A water cooling plate needs a lid that seals its milled aluminium body and passes 1,900 W from greased chips into the coolant, with 10.5 bar behind it at proof test. In mm from the first screw of the middle row (x towards the ports, z up from the chip tops), the body's flat joint face lies at z 3, over x −21.5 to 172.5 and y ±91, with pads reaching below it beyond x 161.5, y ±75; fins tie the lid from x −2.5 to 147.5 (±0.5), the cavity runs on to x 167.5, and screws need 6 mm holes, five per row at 38 pitch from x 0 on y 0 and ±46.5. Twelve chip rows, 7 wide at 15.5 pitch about y 0, run from x 0 to 145, with parts 0.8 taller in 7 mm bands between them; we need 5,000 lids a year.

Heat and pressure pull the thickness opposite ways. Past the fins up to 20.5 mm of lid is unsupported, and 2 mm of metal there sees 1.05 × 20.5² / (2 × 2²) = 55 MPa at proof. 6063 sheet keeps about 120 MPa once brazed, quenched and aged, so 2 mm is enough.

Twelve strips add 1 mm where the chips touch. They are 7.5 mm wide and 150 mm long, so they overlap each chip row all round, and the 8 mm grooves clear the taller parts by 0.2 mm. The screw holes fall clear of the strips.

The outline is laser cut, 0.3 mm inside the body's long sides, 1 mm inside its ends and 0.3 mm clear of the pads, so the lid drops flat onto its joint. The strips are milled after brazing, which also removes the furnace's distortion from the contact face.

The part in FreeCAD (millimetres):

```python
"""Cover. The origin is the middle of the body, level with the chip tops; the first screw of the middle row is at x -75.5."""

import FreeCAD as App
import Part
from FreeCAD import Vector

LENGTH = 194
WIDTH = 182
CORNER_R = 4.5  # corners of the body's port pads
HOLE_PITCH, HOLES_IN_ROW = 38, 5
ROW_PITCH, ROWS = 46.5, 3
FIRST_HOLE = 21.5
HOLE_D = 6
PAD_LENGTH, PAD_Y = 11, 75  # each port pad's reach in from the body's end, and the y where it starts
COVER_THICK, COVER_PLAY, COVER_SETBACK = 3, 0.3, 1
STRIPS, STRIP_HEIGHT, GROOVE = 12, 1, 8  # one contact strip for each row of chips
LAND = 4
INLET_HEADER = 10
FIN_LENGTH = 150
END_X = LENGTH / 2
PAD_X = END_X - PAD_LENGTH
COVER_X = END_X - COVER_SETBACK
PORT_LANE_END = PAD_X - LAND
FIN_X = PORT_LANE_END - INLET_HEADER - FIN_LENGTH / 2
STRIP_PITCH = ROW_PITCH * (ROWS + 1) / STRIPS
ROW_YS = [(i - (ROWS - 1) / 2) * ROW_PITCH for i in range(ROWS)]
HOLE_XS = [FIRST_HOLE - END_X + i * HOLE_PITCH for i in range(HOLES_IN_ROW)]
FIELD_HOLES = [(x, y) for y in ROW_YS for x in HOLE_XS]


def both_sides(*front):
    """The corners of an outline that is symmetric about the x axis."""
    return [*front, *[(x, -y) for x, y in reversed(front)]]


def port_pads(grow=0):
    """Both port pads, running out past the corners of the body."""
    length = 2 * (PAD_LENGTH + grow)
    width = WIDTH - 2 * (PAD_Y - grow)
    pads = []
    for x, y in both_sides((END_X, -WIDTH / 2)):
        pad = Part.makeBox(length, width, COVER_THICK, Vector(x - length / 2, y - width / 2, 0))
        upright = [e for e in pad.Edges if abs(e.tangentAt(e.FirstParameter).z) > 0.9]
        pads.append(pad.makeFillet(CORNER_R + grow, upright))
    return pads


cover_width = WIDTH - 2 * COVER_PLAY
cover = Part.makeBox(
    2 * COVER_X,
    cover_width,
    COVER_THICK - STRIP_HEIGHT,
    Vector(-COVER_X, -cover_width / 2, STRIP_HEIGHT),
)
holes = [Part.makeCylinder(HOLE_D / 2, COVER_THICK + 2, Vector(x, y, -1)) for x, y in FIELD_HOLES]
cover = cover.cut(holes + port_pads(COVER_PLAY))

# Contact strips, as long as the fins over them; the small parts of the board lie between
strip_width = STRIP_PITCH - GROOVE
strips = [
    Part.makeBox(
        FIN_LENGTH,
        strip_width,
        STRIP_HEIGHT,
        Vector(FIN_X - FIN_LENGTH / 2, (i - (STRIPS - 1) / 2) * STRIP_PITCH - strip_width / 2, 0),
    )
    for i in range(STRIPS)
]

result = cover.multiFuse(strips).removeSplitter()
Part.show(result)
```
